The electrics of a small vehicle sit in a T-shaped box on its frame. You have the floor with the rear and front walls; two stepped side walls are welded on later. 200 a year.

The datum is the middle of the rear wall's outer face at frame level. Between the side walls there is 687 mm for the first 146 mm forward, then 393 mm up to the front face at 400 mm.

- M8 frame screws: x ±170, at 166 and 326 mm forward.
- Six M4 posts for an electrical plate of about 2.5 kg: x ±282 at 77, and x ±146 at 177 and 358.
- Two cable ways in the rear wall, 60 mm, at x ±240, height 100.
- M5 threads in the front wall for the lid: x ±177, height 154.

The lid's underside is 276.5 mm up. It seals on 3 mm foam tape squeezed to 2, and a lock grips under the rear wall's edge. At the front it slopes down to 243 mm. Some drips will get in.

The floor and both end walls lie in one line, so they fold up from a single laser-cut blank of 1.5 mm DC01. That leaves only the stepped sides to weld.

The rear wall rises 274.5 mm, which leaves 2 mm for the squeezed tape. Its top turns forward in a 20 mm flange that carries the tape and gives the lock its edge. The front wall stops at 235 mm, 8 mm under the sloping lid. The floor's corners at the step have 3 mm radii, to suit the bends of the side walls.

The frame screws get 10 mm holes to take up the scatter of the welded frame. The posts are pressed into 7.1 mm holes, and M5 clinch nuts into 6.4 mm holes in the front wall, so no loose nuts are needed. Four 6 mm drains near the floor's outer corners let drips out.

CAD program (CadQuery, mm):

```python
"""Control tray."""

import cadquery as cq

WHEELBASE = 780
SIDES = (-1, 1)
TUBE = 40
FRAME_TOP = 300
BRACKET_IN, BRACKET_OUT = 80, 128  # ends of the plate under the frame that carries a wheel's drive, from the axle toward the vehicle's middle and toward its end
GUSSET_T = 4
GUSSET_Y = (WHEELBASE / 2 - BRACKET_IN + GUSSET_T / 2, WHEELBASE / 2 + BRACKET_OUT - GUSSET_T / 2)
MEMBER_Y = sorted(e * (y + way * (TUBE + GUSSET_T) / 2) for e in SIDES for y, way in zip(GUSSET_Y, (1, -1)))
BOLT_X = 170
DRAIN_HOLE = 6
WIDE = {4: 5.2, 5: 6.5, 8: 10}  # clearance holes that take up the scatter of bends and welds
CLINCH_HOLE = {4: 5.4, 5: 6.4}
STANDOFF_D = {3: 4.2, 4: 7.1}
SHEET = 1.5
BEND = 2 * SHEET  # from a sheet's outer face to where its flat begins
BODY_W = 690
LID_Z = 578
RETURN = 20
GASKET_GAP = 2
WALL_H = LID_Z - SHEET - GASKET_GAP - FRAME_TOP
CONTROL_Y, CONTROL_L, SHOULDER_L, NOSE_W, FRONT_H = -168, 400, 148, 396, 235
TAB_X = 177
TAB_DROP = 124
LOOM_X, LOOM_Z, LOOM_HOLE = 240, 400, 60  # two ways to the battery box behind the rear wall, which pass finished plugs and lugs
CONTROL_DRAINS = [(305, -300), (175, -545)]
MOUNT_POSTS = [(s * x, y) for s in SIDES for x, y in ((282, -245), (146, -345), (146, -526))]


def symmetric(*half):
    """A whole outline from its right half."""
    return [*half, *((-x, y) for x, y in reversed(half))]


w, nose, step, inset = BODY_W / 2 - SHEET, NOSE_W / 2 - SHEET, SHEET - SHOULDER_L, 2 * BEND

floor = (
    cq.Workplane("XY")
    .polyline(symmetric((nose, inset - CONTROL_L), (nose, step), (w, step), (w, -inset)))
    .close()
    .extrude(SHEET)
    .edges("|Z")
    .filter(lambda e: abs(e.Center().y - step) < 0.01)
    .fillet(BEND)
    .pushPoints([(s * BOLT_X, y - CONTROL_Y) for s in SIDES for y in MEMBER_Y[:2]])
    .circle(WIDE[8] / 2)
    .cutThruAll()
    .pushPoints([(x, y - CONTROL_Y) for x, y in MOUNT_POSTS])
    .circle(STANDOFF_D[4] / 2)
    .cutThruAll()
    .pushPoints([(s * x, y - CONTROL_Y) for s in SIDES for x, y in CONTROL_DRAINS])
    .circle(DRAIN_HOLE / 2)
    .cutThruAll()
)

rear = (
    cq.Workplane("YZ", origin=(-w, 0, 0))
    .moveTo(-inset, 0)
    .lineTo(-BEND, 0)
    .tangentArcPoint((BEND, BEND))
    .lineTo(0, WALL_H - BEND)
    .tangentArcPoint((-BEND, BEND))
    .lineTo(-RETURN, WALL_H)
    .lineTo(-RETURN, WALL_H - SHEET)
    .lineTo(-BEND, WALL_H - SHEET)
    .tangentArcPoint((BEND - SHEET, SHEET - BEND))
    .lineTo(-SHEET, BEND)
    .tangentArcPoint((SHEET - BEND, SHEET - BEND))
    .lineTo(-inset, SHEET)
    .close()
    .extrude(2 * w)
    .copyWorkplane(cq.Workplane("XZ"))
    .pushPoints([(s * LOOM_X, LOOM_Z - FRAME_TOP) for s in SIDES])
    .circle(LOOM_HOLE / 2)
    .cutThruAll()
)

front = (
    cq.Workplane("YZ", origin=(-nose, 0, 0))
    .moveTo(-CONTROL_L, FRONT_H)
    .lineTo(-CONTROL_L, BEND)
    .tangentArcPoint((BEND, -BEND))
    .lineTo(inset - CONTROL_L, 0)
    .lineTo(inset - CONTROL_L, SHEET)
    .lineTo(BEND - CONTROL_L, SHEET)
    .tangentArcPoint((SHEET - BEND, BEND - SHEET))
    .lineTo(SHEET - CONTROL_L, FRONT_H)
    .close()
    .extrude(2 * nose)
    .copyWorkplane(cq.Workplane("XZ", origin=(0, -CONTROL_L, 0)))
    .pushPoints([(s * TAB_X, LID_Z - TAB_DROP - FRAME_TOP) for s in SIDES])
    .circle(CLINCH_HOLE[5] / 2)
    .cutThruAll()
)

result = floor.union(rear).union(front)
```
